- Keeps the upper edge of a screen box's side wall straight. The wall is 3 mm sheet, 1,300 mm long, with an inward flange on top at 588 mm above the floor.
- Five clamp screws in that flange push it up with 1.3 kN each, or 2.5 kN each when turned hard, 18.5 mm inside the middle of the wall's sheet, and so twist the edge.
- The part is welded to the wall's flat outer face, below the flange, whose bend starts 582 mm above the floor. Lengths are from the discharge end.
- Keep the first 70 mm free for the gate's lever and latch, and end within the wall's 1,300 mm.
- The motor on the same wall reaches up to 523 mm above the floor.
- Operators reach past both ends with bare hands.
- Any hollow will be closed at its ends by welded caps and must not trap air while that is done.
- It is shaken at 2.7 g and splashed. One design for left and right walls, 120 a year.

The clamp screws twist the wall's edge, and a closed section resists twisting far better than a flat bar or an angle. I take 30 x 20 x 2 mm rectangular tube in S235, with its 30 mm side against the wall.

Turned hard, the five screws together give 5 x 2,500 x 0.0185 = 231 N m. If the tube took all of it at one end, its wall would see 231,000 / (2 x 18 x 28 x 2) = 115 N/mm² in shear. S235 yields in shear at about 136 N/mm², so it holds.

The tube is 1,218 mm long at the wall. It starts 78 mm from the discharge end, clear of the gate's lever and latch, and stops 4 mm before the wall's rear end. At 552 to 582 mm above the floor it stays clear of the motor.

Both ends are mitred at 45 degrees, so the tube slopes back to the wall and offers no square end to a passing hand. A 5 mm hole in the middle of the underside lets air out while the caps are welded on. The tube is symmetrical end for end and fits either wall.

The model, in OpenSCAD:

```openscad
// Rim tube, about its own middle: x out from the wall's face, y along the wall, z up from 567 mm above the floor.
// RIM_FROM and RIM_TO are measured from the discharge end.

$fn = 96;

RIM_WIDTH = 20;
RIM_HEIGHT = 30;
RIM_WALL = 2;
RIM_FROM = 78;
RIM_TO = 1296;
VENT_D = 5;  // lets the air out of hollows while they are welded

half_length = (RIM_TO - RIM_FROM) / 2;
eps = 1;

module rounded_rectangle(width, height, r) {
    offset(r = r)
        square([width - 2 * r, height - 2 * r], center = true);
}

module profile() {
    difference() {
        rounded_rectangle(RIM_WIDTH, RIM_HEIGHT, 2 * RIM_WALL);
        rounded_rectangle(RIM_WIDTH - 2 * RIM_WALL, RIM_HEIGHT - 2 * RIM_WALL, RIM_WALL);
    }
}

// plan of the tube, with both ends mitred at 45 degrees
module mitred_plan() {
    long = half_length + eps;
    short = half_length - RIM_WIDTH - eps;
    polygon([
        [-eps, -long],
        [RIM_WIDTH + eps, -short],
        [RIM_WIDTH + eps, short],
        [-eps, long]
    ]);
}

difference() {
    intersection() {
        translate([RIM_WIDTH / 2, 0, 0])
            rotate([90, 0, 0])
                linear_extrude(height = 2 * (half_length + 1), center = true)
                    profile();
        linear_extrude(height = RIM_HEIGHT + 2 * eps, center = true)
            mitred_plan();
    }
    translate([RIM_WIDTH / 2, 0, -RIM_HEIGHT])
        cylinder(d = VENT_D, h = RIM_HEIGHT);
}
```
